A mower's head hangs on one horizontal pin and swings on it by 10 degrees each way. When a corner of the head hits a stump, the head tries to twist on that pin. Two pads beside the pin should take over then. Design the pad.

The fixed console plate is 10 mm thick. Taking the pin's axis as the datum, it has a 16.2 mm hole for each pad, 90 to the side and 101 below. The head's flat steel back stands 10 mm in front of the plate. A pad may be up to 60 mm across.

When one end of the head meets a stump, the tracks push with up to 7.4 kN, 590 mm to the side of the pin. That is 4.4 kNm, so one pad can get 48 kN. In normal mowing it should hardly touch. The head's back slides past by up to 24 mm each way, dry and dirty. 600 a year, to be changed without special tools.

The pad rubs on painted steel without grease, so acetal suits it, and turning from bar gives its whole form.

It is a disc 50 mm across and 9.7 thick. In the 10 mm gap that leaves 0.3 mm, so the pin carries the head in normal work and the pad only meets it when the head twists. At 48 kN the face, 48 mm across inside its chamfer, is pressed with 48,000 / 1,810 = 27 MPa, less than half of what acetal yields at.

A spigot 16 mm across and 9 long sits loosely in the plate's hole and ends 1 mm short of its far side. It needs no screw: with only 0.3 mm free in front, the spigot can't leave its hole. Once the head is off, the pad is pulled out by hand.

The model, in CadQuery:

```python
"""Slide pad. Sits in the console's face, 0.3 off the head's back, and takes over from the pin when a corner of the head is pushed.
The origin is not on the pin's axis but on the pad's own, in the plate's front face; z points toward the head."""

import cadquery as cq

CONSOLE_X = -1040
PAD_D = 50
PAD_SPIGOT = 16
BRIDGE_WALLS = (-1058, -1150)

r, spigot, t = PAD_D / 2, PAD_SPIGOT / 2, CONSOLE_X - BRIDGE_WALLS[0] - 8 - 0.3

result = (
    cq.Workplane("XZ")
    .polyline([(0, -9), (spigot - 1, -9), (spigot, -8), (spigot, 0), (r, 0), (r, t - 1), (r - 1, t), (0, t)])
    .close()
    .revolve(360, (0, 0, 0), (0, 1, 0))
)
```
